- Carries a 3 kg tabletop robot head on four rubber feet, indoors. 100 a year.
- Datum: neck axis at x = y = 0, front toward -y; mm.
- Neck post on top: two M4 screws from below at (±8, 0).
- M3 screws into the plate: feet from below at (±66, -56) and (±78, 58); servo brackets from above at (±65, -15.9) and (±65, 36.1); circuit board at (±54, -27) and (±54, -75).
- 2.9 mm screws pass up through it: shell (±68, -70), (±70, 72); rear panel (±30, 48); neck cover (±27, -17).
- Room inside the shell: front y = -102 at the middle, -96 at x = ±40, -78 at x = ±76; back y = 80; half width 87 at y = -70 and 101 from y = -10 back.
- Load: each stalled neck servo pushes its bracket down and pulls the post up with 133 N, or the reverse.
- Weight low down is welcome, as the head is top-heavy.

Everything bolts to this one flat piece, so it needs true hole positions, good threads and some weight. I take 8 mm aluminium. Strength doesn't set that: 133 N over the 51 mm from post to bracket screws is 6.8 N·m, about 12 MPa even if only the 52 mm between a bracket's screws carry it. The thickness gives M3 screws a full thread without inserts and puts about 0.6 kg at the bottom.

The outline follows the shell: an arc in front that reaches y = -100, sides that widen to 93 mm from the middle, and a straight back at y = 79. Corners have an 8 mm radius. A laser cuts this outline without tooling. The holes are all smaller than the plate is thick, so they are drilled in a jig, and the M3 ones tapped. Clearance is 3.3 mm for the 2.9 mm screws and 4.5 mm for the M4.

The model, in CadQuery:

```python
"""Base plate."""

import cadquery as cq

CORE_LEGS = [(27, -17), (-27, -17)]
NS_L = 40.4
NS_AX = 10.1
NS_MID = NS_AX - NS_L / 2
NECK_ARM_FACE = 18
BALL_W = 8
CLEAR_29 = 3.3
CLEAR_M4 = 4.5
PLATE_T = 8
PLATE_FRONT, PLATE_SIDE, PLATE_R = -100, [(76, -72), (93, 10), (88, 79)], 8
FEET = [(side * x, y) for x, y in ((66, -56), (78, 58)) for side in (1, -1)]
SHELL_SCREWS = [(side * x, y) for x, y in ((68, -70), (70, 72)) for side in (1, -1)]
POWER_Y = -51
POWER_HOLES = [(u * 54, v * 24) for u in (1, -1) for v in (1, -1)]
PANEL_SCREWS = [(30, 48), (-30, 48)]
POST_SCREW_X = 8
ROD_X = 20
BRACKET_X = ROD_X + BALL_W / 2 + NECK_ARM_FACE
BRACKET_HOLES = [(23, -26), (23, 26)]


def plate_corners():
    return [*PLATE_SIDE, *((-x, y) for x, y in PLATE_SIDE[::-1])]


def plate_holes():
    """The clearance holes (x, y, d) and the M3 holes (x, y) of the base plate."""
    clear = [(x, y, CLEAR_29) for x, y in SHELL_SCREWS + PANEL_SCREWS + CORE_LEGS] + [(side * POST_SCREW_X, 0, CLEAR_M4) for side in (1, -1)]
    return clear, FEET + [(x, y + POWER_Y) for x, y in POWER_HOLES] + bracket_screws()


def bracket_screws():
    return [(side * (BRACKET_X + x), y - NS_MID) for side in (1, -1) for x, y in BRACKET_HOLES]


clear, tapped = plate_holes()
plate = (
    cq.Workplane("XY")
    .polyline(plate_corners())
    .threePointArc((0, PLATE_FRONT), plate_corners()[0])
    .close()
    .extrude(PLATE_T)
    .edges("|Z")
    .fillet(PLATE_R)
)
for x, y, d in clear + [(x, y, 3) for x, y in tapped]:
    plate = plate.cut(cq.Workplane("XY").center(x, y).circle(d / 2).extrude(PLATE_T))

result = plate
```
